- First pipe of a fire monitor's arch: takes 80 L/s from the pan swivel, turns it level, and carries handle and battery box.
- Datum: the pan axis at the swivel housing's top face; y is the outlet's direction, x points to the box.
- Housing: socket M99 x 1.5 with a 95 mm pilot bore, 24.5 deep; one M5 set screw 5 mm down, on the -x side. The O-ring between pilot and bore is 90 x 2.65.
- Next pipe: 102 outside, butts at y 146, height 80, and is welded on. Its 92.9 spigot is 7.8 long, with a flat 1.5 deep facing up and 31.4 degrees toward x.
- Handle post: 40 wide, 20 thick; back face at y 73, foot at height 136, two M6 screws at x ±11, height 146. Lifts 35 kg.
- Box rail: seat at x 62, y 50; two M6 at heights 58 and 82. Carries 2.5 kg.
- Loads: 1.2 MPa; jet moment 595 N·m at the housing, 925 at the weld.
- 200 a year.

A bent waterway with two mounts on it suits one sand casting round a core, in A356, which also welds well. Pipe, handle lug and box arm come out of one mould, so neither mount needs a bracket.

The pipe is 102 over 90, with a bend radius of 80. At both ends the core narrows to 80: under the O-ring groove that leaves 5.4 mm of wall, where a 90 bore would leave 0.4. In the thread's relief, 96.8 over 80, the jet's 595 N·m gives 12.5 MPa.

The set screw drops into a milled slot, which fixes the angle once the thread is turned back from home. A flatted socket, 8 deep, does the same for the weld.

On the box's side the core has a flat, 41 mm from the axis. The rail's blind holes end about 6 mm from the water there; the full bore would leave 2.6. A milled step squares the handle's post; its two screws carry the lift.

The model, in FreeCAD:

```python
"""Riser. The housing's top face, height 0 in the brief, is z = 348 here."""

import math
import FreeCAD as App
import Part
from FreeCAD import Vector

PAN_MOUTH_Z = 240
TILT_X = -130
TILT_Z = 215
LEAD_IN = 0.5
PLAY = 0.1  # on the diameter of pilots and spigots
DRAFT, BLEND = 1.5, 3  # of the sand castings
COARSE = {3: 0.5, 4: 0.7, 5: 0.8, 6: 1, 8: 1.25, 10: 1.5, 12: 1.75}
SMALL_DEPTH = 2.1
SMALL_W = 3.6
UP = Vector(0, 0, 1)
DOWN = Vector(0, 0, -1)
PLUS_X = Vector(1, 0, 0)
MINUS_X = Vector(-1, 0, 0)
PLUS_Y = Vector(0, 1, 0)
MINUS_Y = Vector(0, -1, 0)
PIPE_D, PIPE_BORE = 102, 90
RISER_THREAD = 99
JOINT_PITCH = 1.5
JOINT_L = 24
JOINT_THREAD_L = 11
JOINT_STEP = 4
JOINT_SEAL_Z = 20.2
JOINT_SCREW = 5
JOINT_SCREW_Z = 5
JOINT_SLOT_DEPTH = 3
RISER_SCREW = 180
END_BORE = 80
FLARE_L = 35
RISER_CORE_FLAT = 41
ARCH_Z, RISER_BEND, RISER_END = 428, 80, 146
SPIGOT_D, SPIGOT_L, SPIGOT_FLAT, SPIGOT_CORNER = 93, 8, 1.5, 10  # the socket for the next pipe; its flat sets the angle for welding
HOUSING_L = 108
POST_Y = 53
POST_T = 20
POST_Z = 484
LUG_W, LUG_T, LUG_TOP, LUG_SCREW_X, LUG_SCREW_Z = 38, 20, 505, 11, 494
BOX_Z = 432
BOX_YS = (50, 182)
ARM_X, ARM_W, ARM_H, ARM_Z = 62, 36, 46, 418
RAIL_SCREWS = (ARM_Z - BOX_Z - 12, ARM_Z - BOX_Z + 12)


def polar(r, angle, z=0):
    return Vector(r * math.cos(math.radians(angle)), r * math.sin(math.radians(angle)), z)


def line(p, q):
    return Part.LineSegment(p, q).toShape()


def arc(p, middle, q):
    return Part.Arc(p, middle, q).toShape()


def placed(shape, origin, x_dir, z_dir):
    """Sets a shape drawn about the origin on another frame."""
    shape.Placement = App.Placement(origin, App.Rotation(x_dir, z_dir.cross(x_dir), z_dir, "ZXY"))
    return shape


def turned(points, origin, axis):
    """A solid of revolution from a half section (radius, z), z rising along the axis."""
    corners = [Vector(r, 0, z) for r, z in points]
    solid = Part.Face(Part.makePolygon(corners + corners[:1])).revolve(Vector(0, 0, 0), UP, 360)
    solid.Placement = App.Placement(origin, App.Rotation(UP, axis))
    return solid


def band(r0, r1, z, width):
    """The section of a groove centred on z."""
    return [(r0, z - width / 2), (r1, z - width / 2), (r1, z + width / 2), (r0, z + width / 2)]


def on_bend(angle):
    """The point of the riser's centreline `angle` degrees into its bend."""
    a = math.radians(angle)
    return Vector(0, RISER_BEND * (1 - math.cos(a)), ARCH_Z - RISER_BEND * (1 - math.sin(a)))


def bend(a0, a1):
    return arc(on_bend(a0), on_bend((a0 + a1) / 2), on_bend(a1))


def pipe_section(at, way, d):
    """A circle square to the centreline."""
    return placed(Part.Wire([Part.makeCircle(d / 2)]), at, PLUS_X.cross(way), way)


def tapped(at, into, d, length):
    """A thread `length` long; a blind one is drilled 2.5 pitches deeper."""
    pitch = COARSE[d]
    r, core, depth = d / 2, (d - pitch) / 2, length + 2.5 * pitch
    point = core / math.tan(math.radians(59))
    return turned([(0, -1), (r, -1), (r, length), (core, length), (core, depth), (0, depth + point)], at, into)


def joint_spigot(d, rim):
    """Contour (radius, z) of the spigot, z rising toward its end."""
    r, step, z = d / 2, (d - JOINT_STEP - PLAY) / 2, JOINT_THREAD_L + 0.5
    return [(rim / 2 + 2, 0), (r, 0), (r, z - 1), (r - 1, z), (step, z), (step, JOINT_L - LEAD_IN), (step - LEAD_IN, JOINT_L)]


def joint_grooves(d):
    """The spigot's thread relief and O-ring groove."""
    return [(d / 2 - 1.1, 1.25, 2.5), ((d - JOINT_STEP) / 2 - SMALL_DEPTH, JOINT_SEAL_Z, SMALL_W)]


def joint_slot(d, at, way, out):
    width, floor = JOINT_SCREW + 0.05, at + out * (d / 2 - JOINT_SLOT_DEPTH)
    r = width / 2
    a, b = JOINT_SCREW_Z - 0.2, JOINT_SCREW_Z + JOINT_PITCH + 0.2
    slot = Part.Wire([
        line(Vector(a, -r, 0), Vector(b, -r, 0)),
        arc(Vector(b, -r, 0), Vector(b + r, 0, 0), Vector(b, r, 0)),
        line(Vector(b, r, 0), Vector(a, r, 0)),
        arc(Vector(a, r, 0), Vector(a - r, 0, 0), Vector(a, -r, 0)),
    ])
    return placed(Part.Face(slot).extrude(UP * (2 * JOINT_SLOT_DEPTH)), floor, way, out)


def cut_spigot(part, d, rim, at, way, outs):
    contour = joint_spigot(d, rim)
    r, z1 = contour[0][0], contour[-1][1]
    part = part.cut(turned(contour + [(0, z1), (0, z1 + 9), (r, z1 + 9)], at, way))
    for floor, z, width in joint_grooves(d):
        part = part.cut(turned(band(floor, d, z, width), at, way))
    for out in outs:
        part = part.cut(joint_slot(d, at, way, out))
    return part


RISER_Z = PAN_MOUTH_Z + HOUSING_L
RISER_SPIGOT = (RISER_THREAD, PIPE_D, Vector(0, 0, RISER_Z), DOWN, [polar(1, RISER_SCREW)])
LUG_HOLES = [tapped(Vector(x, POST_Y + POST_T, LUG_SCREW_Z), PLUS_Y, 6, 13) for x in (-LUG_SCREW_X, LUG_SCREW_X)]
RISER_ARM_HOLES = [tapped(Vector(ARM_X, BOX_YS[0], BOX_Z + y), MINUS_X, 6, 11) for y in RAIL_SCREWS]


def riser_core(beyond=1):
    """END_BORE at the ends of the bend, flaring to PIPE_BORE between them."""
    angle = math.degrees(FLARE_L / RISER_BEND)
    a = math.radians(angle)
    way = Vector(0, math.sin(a), math.cos(a))
    neck_y = RISER_END - SPIGOT_L
    flare_y = neck_y - FLARE_L

    inlet = Part.makeCylinder(END_BORE / 2, JOINT_L + beyond, Vector(0, 0, RISER_Z - JOINT_L - beyond))
    flare = Part.Wire([bend(0, angle)]).makePipeShell(
        [pipe_section(on_bend(0), UP, END_BORE), pipe_section(on_bend(angle), way, PIPE_BORE)], True, False)
    middle = Part.Wire([bend(angle, 90), line(on_bend(90), Vector(0, flare_y, ARCH_Z))]).makePipeShell(
        [pipe_section(on_bend(angle), way, PIPE_BORE)], True, False)
    taper = Part.makeCone(PIPE_BORE / 2, END_BORE / 2, FLARE_L, Vector(0, flare_y, ARCH_Z), PLUS_Y)
    outlet = Part.makeCylinder(END_BORE / 2, SPIGOT_L + beyond, Vector(0, neck_y, ARCH_Z), PLUS_Y)
    core = inlet.multiFuse([flare, middle, taper, outlet]).removeSplitter()
    return core.cut(Part.makeBox(20, 300, 300, Vector(RISER_CORE_FLAT, -100, 300)))


def flatted_spigot(d):
    """The outline of a welded joint, with its flat toward -X."""
    r = d / 2
    x = SPIGOT_FLAT - r + SPIGOT_CORNER
    reach = r - SPIGOT_CORNER
    centre = Vector(x, math.sqrt(reach ** 2 - x ** 2), 0)
    flat = centre + MINUS_X * SPIGOT_CORNER
    middle = centre + (MINUS_X + centre * (1 / reach)).normalize() * SPIGOT_CORNER
    rim = centre * (r / reach)
    flat2, middle2, rim2 = [Vector(p.x, -p.y, 0) for p in (flat, middle, rim)]
    return Part.Face(Part.Wire([
        arc(rim2, Vector(r, 0, 0), rim),
        arc(rim, middle, flat),
        line(flat, flat2),
        arc(flat2, middle2, rim2),
    ]))


def arm_section(x):
    """The arm's rounded outline at x, drawn in by the draft."""
    inset = x * math.tan(math.radians(DRAFT))
    r = 8 - inset
    y, z = (ARM_W + 4) / 2 - 8, (ARM_H + 4) / 2 - 8
    corners = []
    for i, (sy, sz) in enumerate(((1, 1), (-1, 1), (-1, -1), (1, -1))):
        centre = Vector(x, BOX_YS[0] + sy * y, ARM_Z + sz * z)
        turns = [polar(r, 90 * i + a) for a in (0, 45, 90)]
        corners.append([centre + Vector(0, p.x, p.y) for p in turns])
    edges = []
    for corner, after in zip(corners, corners[1:] + corners[:1]):
        edges += [arc(*corner), line(corner[2], after[0])]
    return Part.Wire(edges)


def riser_casting():
    start = Vector(0, 0, RISER_Z - JOINT_L)
    path = Part.Wire([line(start, on_bend(0)), bend(0, 90), line(on_bend(90), Vector(0, RISER_END, ARCH_Z))])
    body = path.makePipeShell([pipe_section(start, UP, PIPE_D)], True, False)

    # lug and step for the handle
    back, low = POST_Y + POST_T + LUG_T, ARCH_Z + PIPE_D / 4
    points = [(POST_Y, low), (back + 5, low), (back, LUG_TOP), (POST_Y + POST_T, LUG_TOP), (POST_Y + POST_T, POST_Z), (POST_Y, POST_Z)]
    corners = [Vector(-LUG_W / 2, y, z) for y, z in points]
    lug = Part.Face(Part.makePolygon(corners + corners[:1])).extrude(PLUS_X * LUG_W)
    body = body.fuse(lug).removeSplitter()

    # arm for the battery box
    arm = Part.makeLoft([arm_section(0), arm_section(ARM_X)], True, True)
    body = body.fuse(arm).removeSplitter()

    # the feet of the lug and of the arm, on the pipe
    feet = []
    for e in body.Edges:
        b = e.BoundBox
        on_lug = (b.XMin > -LUG_W / 2 - 1 and b.XMax < LUG_W / 2 + 1 and b.YMin > POST_Y - 2
                  and b.YMax < back + 7 and b.ZMin > low and b.ZMax < POST_Z - 1)
        on_arm = b.XMin > ARM_X / 2 and b.XMax < ARM_X - 5
        if on_lug or on_arm:
            feet.append(e)
    return body.makeFillet(BLEND + 1, feet)


riser = riser_casting().cut(riser_core())
riser = cut_spigot(riser, *RISER_SPIGOT)
socket = flatted_spigot(SPIGOT_D).extrude(UP * SPIGOT_L)
riser = riser.cut(placed(socket, Vector(0, RISER_END, ARCH_Z), Vector(TILT_X, 0, TILT_Z - ARCH_Z), MINUS_Y))
for hole in LUG_HOLES + RISER_ARM_HOLES:
    riser = riser.cut(hole)

result = riser.removeSplitter()
Part.show(result)
```
